Job: the outer grip for coarse focus, one on each side of a microscope, 40,000 a year in all.

It slips over a metal hub disc 47.6 mm in diameter and 2.5 mm thick; the disc's inner face is z = 0 and z runs outward. Three posts on the hub end at z = 21. They stand at 18 mm radius, at −85, 85 and 180 degrees, with M2.5 threads. A cover plate of 45 mm diameter has its underside at z = 23.1, and its screws pass into the posts. Gears turn inside, out to a radius of 22.4 mm.

Outside sits the fine knob. Its graduated skirt is 49 mm across and starts at z = 25.5; the scale needs an index at 0 degrees. Just behind the hub a setting lever reaches to 33 mm radius, and a finger must get at its tip.

A hard turn against the end stop puts in 650 N mm. Hands are sometimes wet with 70% ethanol.

A grip that carries little load and is made 40,000 times a year suits injection moulding. ABS in black gives a clean ribbed surface; its resistance to ethanol is to be tested.

The knob is 54 mm across and 25 mm long. That leaves 6 mm of the setting lever free, and 0.5 mm to the fine knob's skirt. Forty-eight shallow flutes give grip, and a plain band finishes the inner end.

Three lugs inside, 2.1 mm thick, fill the gap between posts and cover plate, so the plate's own screws hold the knob. At 650 N mm each lug takes 650/(3 x 18) = 12 N, under 2 MPa over the 4.2 x 2.1 mm left beside its screw hole. Bending at the lug's root is the harder load: the bore's wall is 5.7 mm out from the screw, so 12 x 5.7 = 68 N mm acts on a section 7 mm wide and 2.1 mm thick, and 68/(2.1 x 7²/6) = 4 MPa. ABS yields at about 40 MPa.

The bore is 47.4 mm at the lugs and opens to 47.8 mm at both ends, so that a core can leave each way. It clears hub and gears. A notch 0.4 mm wide in the outer rim is the index.

The model, in CadQuery:

```python
"""Coarse knob."""

from math import cos, radians, sin
import cadquery as cq


def polar(radius, angle):
    return radius * cos(radians(angle)), radius * sin(radians(angle))


KNOB_Y, KNOB_D, KNOB_L, KNOB_BAND, KNOB_RIBBED = 33, 54, 25, 5, 24.4
HUB_D = 47.6
GEAR_COVER_Y = 56.1
POST_ANGLES = (-85, 85, 180)
POSTS, POST_H = [polar(18, a) for a in POST_ANGLES], 21


def turned(outside, bore):
    return (
        cq.Workplane("XZ")
        .polyline([(d / 2, z) for d, z in [*outside, *bore[::-1]]])
        .close()
        .revolve(360, (0, 0, 0), (0, 1, 0))
    )


def flutes(count, d, radius, z, lean):
    """Round grooves of a grip; they start at radius and lean inward toward z[1]."""
    way = cq.Vector(-sin(radians(lean)), 0, cos(radians(lean)) * (1 if z[1] > z[0] else -1))
    flute = cq.Solid.makeCylinder(d / 2, abs(z[1] - z[0]), cq.Vector(0, 0, z[0]), way)
    return (
        cq.Workplane("XY")
        .polarArray(radius, 180 / count, 360, count)
        .eachpoint(lambda loc: flute.moved(loc))
    )


knob = turned(
    [(KNOB_D - 3.4, 0), (KNOB_D - 2.6, 0.4), (KNOB_D - 2.4, KNOB_BAND), (KNOB_D - 0.8, KNOB_BAND),
     (KNOB_D, KNOB_RIBBED), (KNOB_D - 1.8, KNOB_RIBBED), (KNOB_D - 3.2, KNOB_L)],
    [(HUB_D + 0.2, 0), (HUB_D - 0.2, POST_H), (HUB_D + 0.2, KNOB_L)],
)
knob = knob.cut(flutes(48, 2.4, KNOB_D / 2 + 0.5, (KNOB_RIBBED + 0.5, KNOB_BAND - 0.5), 1.2))

# Lugs that the gear plate clamps on the hub's posts, and the index of the fine scale
lug_t = GEAR_COVER_Y - KNOB_Y - POST_H
lugs = cq.Workplane("XY", origin=(0, 0, POST_H))
for angle in POST_ANGLES:
    lugs = lugs.moveTo(*polar(18 * 1.2, angle)).slot2D(2 * 18 * 0.2 + 7, 7, angle)
lugs = lugs.pushPoints(POSTS).circle(1.4).extrude(lug_t)
lugs = lugs.intersect(cq.Workplane("XY", origin=(0, 0, POST_H)).circle(HUB_D / 2 + 1).extrude(lug_t))
knob = knob.union(lugs)
knob = knob.cut(cq.Workplane("XY", origin=(25, 0, KNOB_L)).rect(4, 0.4).extrude(-0.3))

result = knob
```
